Beside each upper motor of a drone a speed controller is screwed to a flat plate. It needs a cover that sheds rain and about 50 W of heat, and lifts off without unplugging a lead.

Datum: rotor axis, plate top z = 0, x outward along the arm.
- Controller: x = -184 to -127, 48 mm wide, 20.8 mm high, under a 1.5 mm heat pad to be squeezed by a fifth.
- Sockets and plugs: x = -131 to -111, up to z = 24.5.
- Lead hole in the plate: 30 mm wide, at x = -88.
- Motor leads leave toward the motor through a rubber grommet, 24.6 x 8 mm and 5 mm thick.
- Foam gasket: 1.5 mm, to be squeezed to 1 mm.
- M3 threads in the plate: x = -191 and -71, y = ±19.
- Motor begins at x = -60; blades pass above z = 50.
- IP44; 400 a year.

Heat and water settle the form: one piece of 6061, milled hollow from below, with no joint but its rim.

Over the controller the inside roof is at 22 mm, which squeezes the pad from 1.5 to 1.2 mm. Nine grooves, 3 mm wide and 4 mm deep, are cut across the top there and leave 2 mm of roof. Beyond x = -132 the grooves stop and the roof rises to 25.5 mm, for the sockets.

The rim stands 1 mm off the plate on four round feet. The screws clamp metal on metal, and the gasket is always squeezed by the same third. Solid corners hold the screws outside the sealed room, with their heads sunk.

A notch of 24 x 7.2 mm squeezes the grommet round the motor leads. No lead is fixed to the case, so it comes off as a plain lid. It ends 4 mm from the motor.

The part in FreeCAD (millimetres):

```python
"""Controller case. A lid without leads: the controller and its plugs stay on the motor plate."""

import FreeCAD as App
import Part
from FreeCAD import Vector

CLEAR = {3: 3.4, 4: 4.5, 5: 5.5, 6: 6.6}
CASE_FROM, CASE_TO, CASE_W, CASE_H, CASE_CORNER, CASE_EDGE = -198, -64, 56, 28, 8, 4
CASE_WALL, CASE_ROOM, CASE_BAY, CASE_END, CASE_POCKET_R = 2.5, 22, 24, 13, 5.5
CASE_STEP, CASE_PLUG_ROOM = -132, CASE_H - CASE_WALL  # outboard of the fins the roof is higher
CASE_SCREWS = [(x, y) for x in (CASE_FROM + 7, CASE_TO - 7) for y in (19, -19)]
CASE_SEAT = 21
CASE_FOOT_D = 7
CASE_GAP = 1
CASE_NOTCH_H = 7.2
FIN_FROM, FIN_PITCH, FIN_COUNT, FIN_GAP, FIN_DEPTH = -184, 6, 9, 3, 4
Z = Vector(0, 0, 1)


def rod(at, way, d, length):
    """A cylinder that starts at a point and runs along a direction."""
    return Part.makeCylinder(d / 2, length, at, way)


def rounded_box(start, end, width, height, radius, z=0):
    """A box from start to end along x, centred on y, with rounded upright edges."""
    box = Part.makeBox(end - start, width, height, Vector(start, -width / 2, z))
    return box.makeFillet(radius, [e for e in box.Edges if e.BoundBox.ZLength > height / 2])


def case_room(height, start=None):
    """The room in a controller's case; with a start, only what lies outboard of it."""
    rooms = []
    for end, width in ((CASE_END, CASE_W - 2 * CASE_WALL), (CASE_WALL, CASE_BAY)):
        inboard = CASE_FROM + end if start is None else start
        rooms.append(rounded_box(inboard, CASE_TO - end, width, height, CASE_POCKET_R))
    return rooms[0].fuse(rooms[1]).removeSplitter()


part = rounded_box(CASE_FROM, CASE_TO, CASE_W, CASE_H - CASE_GAP, CASE_CORNER, CASE_GAP)
part = part.makeFillet(CASE_EDGE, [e for e in part.Edges if e.CenterOfMass.z > CASE_H - 0.01])
part = part.cut(case_room(CASE_ROOM))
part = part.cut(case_room(CASE_PLUG_ROOM, CASE_STEP))
part = part.cut(Part.makeBox(2 * CASE_END, CASE_BAY, CASE_NOTCH_H,
                             Vector(CASE_TO - CASE_END, -CASE_BAY / 2, 0)))  # for the phase leads' grommet
for k in range(FIN_COUNT):
    corner = Vector(FIN_FROM + k * FIN_PITCH - FIN_GAP / 2, -CASE_W, CASE_H - FIN_DEPTH)
    part = part.cut(Part.makeBox(FIN_GAP, 2 * CASE_W, FIN_DEPTH, corner))
for x, y in CASE_SCREWS:
    part = part.fuse(rod(Vector(x, y, 0), Z, CASE_FOOT_D, CASE_GAP))
    part = part.cut(rod(Vector(x, y, 0), Z, CLEAR[3], CASE_H))
    part = part.cut(rod(Vector(x, y, CASE_SEAT), Z, 6.5, CASE_H))

result = part.removeSplitter()
Part.show(result)
```
